Parked or landing on grass and gravel, a 0.7 kg quadcopter stands on four feet, one under each motor arm, so 12,000 are used a year. The foot fixes to the arm's flat underside, which is 12 mm wide and straight from about 20 to 60 mm inboard of the motor's axis. Other hard parts hang up to 3.65 mm below that surface and must stay at least 5 mm off flat ground.

The hard parts and the required air add up to 3.65 + 5 = 8.65 mm. A 10 mm foot leaves 6.35 mm of air before the foam gives.

Dense foam cushions the landing, and an adhesive back needs no hole in the arm. A block this simple is die-cut from sheet, with the sheet's thickness as the foot's height.

In plan it is 29 × 10 mm with fully rounded ends. The width leaves 1 mm of arm on each side, so the bond lies wholly on the flat, and there are no sharp corners to start peeling.

Its area is about 268 mm². A quarter of the parked weight, 1.7 N, presses with only about 6 kPa. Hard landings, and the bond on a dirty or damp arm, remain to be tested.

The model, in FreeCAD:

```python
"""Landing pad."""

import FreeCAD as App
import Part
from FreeCAD import Vector

FOOT_H = 10
FOOT_L = 29
FOOT_W = 10

r = FOOT_W / 2
x = FOOT_L / 2 - r

outline = Part.Wire([
    Part.LineSegment(Vector(-x, -r, 0), Vector(x, -r, 0)).toShape(),
    Part.Arc(Vector(x, -r, 0), Vector(x + r, 0, 0), Vector(x, r, 0)).toShape(),
    Part.LineSegment(Vector(x, r, 0), Vector(-x, r, 0)).toShape(),
    Part.Arc(Vector(-x, r, 0), Vector(-x - r, 0, 0), Vector(-x, -r, 0)).toShape(),
])
foot = Part.Face(outline).extrude(Vector(0, 0, FOOT_H))

result = foot
Part.show(result)
```
